Position switches outside an air cylinder sense a magnet that travels with the piston. This part keeps that magnet on the piston and carries the rear end stop. Measure from the floor of the piston's pocket, rearward.

- Piston pocket: 12 mm diameter, 1.5 mm deep; the piston's rear face surrounds it.
- Magnet: a bonded ferrite ring, 24 x 17 x 2 mm, brittle, not to be clamped.
- M5 bolt through the middle, about 6 kN; head 8.5 mm across and 5 mm high, bearing at 3 mm.
- Rubber bumper: 22 x 14.6 x 3.2 mm, with a bead 22.8 mm across and 0.8 mm high at its back. Its free face lies at 8.1 mm and takes up to 1.6 kN.
- Head cover, which the bumper strikes: flat, with a recess in the middle 12 mm across and 2 mm deep for the bolt head.
- Cylinder bore: 25 mm, not to be touched.

One per cylinder, 3,000 a year.

The magnet must be trapped but not squeezed, so the clamp force needs its own path. A pilot 11.9 mm across and 1.6 mm long bears on the pocket's floor and holds the hub 0.1 mm off the piston. The 2 mm magnet then has 2.1 mm of room on its 16.9 mm hub.

A flange of 24.6 mm closes that room and clears the bore by 0.2 mm all round. Its rear face has a seat 22 mm across and 1.6 mm deep, with a 22.9 mm undercut for the bumper's bead, so the rubber stands 1.6 mm proud.

The flange is 1.3 mm thick under the seat. About 1.17 kN of the 1.6 kN lands outside the hub, which bends it at some 105 MPa. 6061-T6 takes that, and all the steps are round, so the part is turned. A counterbore 10 mm across and 3.5 mm deep sinks most of the bolt head. The other 1.5 mm enters the head cover's 2 mm recess when the rubber is squeezed, and clears its floor by 0.5 mm even with the bumper flat.

The model, in build123d:

```python
"""Magnet holder. The pilot's tip, which bears on the piston, is z = 0."""

from build123d import *

BORE = 25
EDGE = 0.3  # lead-in and edge break
SLIP = 0.1  # play of the pilot in the piston's pocket, on the diameter
M5_CLEAR = 5.3
PILOT_D, PILOT_DEPTH = 12, 1.5  # the magnet holder's pilot in the piston
MAGNET_ID = 17
MAGNET_T = 2
MAGNET_PLAY = 0.1
HOLDER_D, HOLDER_L, HOLDER_SINK = BORE - 0.4, 6.5, (10, 3.5)
BUMPER_SEAT = (22, 1.6)
BEAD_H = 0.8
BEAD_GROOVE_D = 22.9
PILOT_L = PILOT_DEPTH + MAGNET_PLAY
ABOVE, BELOW = (Align.CENTER, Align.CENTER, Align.MIN), (Align.CENTER, Align.CENTER, Align.MAX)


def bored(d, depth, lead=0.0, start=0.0):
    """A flat-bottomed hole, with a lead-in where it starts."""
    Cylinder(d / 2, depth, align=BELOW, mode=Mode.SUBTRACT)
    if lead:
        with Locations((0, 0, -start)):
            Cone(d / 2, d / 2 + lead, lead, align=BELOW, mode=Mode.SUBTRACT)


def bumper_seat():
    bored(*BUMPER_SEAT, EDGE)
    with Locations((0, 0, -BUMPER_SEAT[1])):
        Cylinder(BEAD_GROOVE_D / 2, BEAD_H, align=ABOVE, mode=Mode.SUBTRACT)


def rim(part, d, z):
    """The round edge of that diameter at that height."""
    return part.edges().filter_by(GeomType.CIRCLE).filter_by(lambda e: abs(2 * e.radius - d) < 1e-3 and abs(e.arc_center.Z - z) < 1e-3)


with BuildPart() as holder:
    for d, start in ((PILOT_D - SLIP, 0), (MAGNET_ID - MAGNET_PLAY, PILOT_L), (HOLDER_D, PILOT_L + MAGNET_T)):
        with Locations((0, 0, start)):
            Cylinder(d / 2, HOLDER_L - start, align=ABOVE)
        chamfer(rim(holder, d, start), EDGE)
    chamfer(rim(holder, HOLDER_D, HOLDER_L), EDGE)
    with Locations((0, 0, HOLDER_L)):
        bumper_seat()
        bored(*HOLDER_SINK, EDGE, start=BUMPER_SEAT[1])
        bored(M5_CLEAR, HOLDER_L)

result = holder.part
```
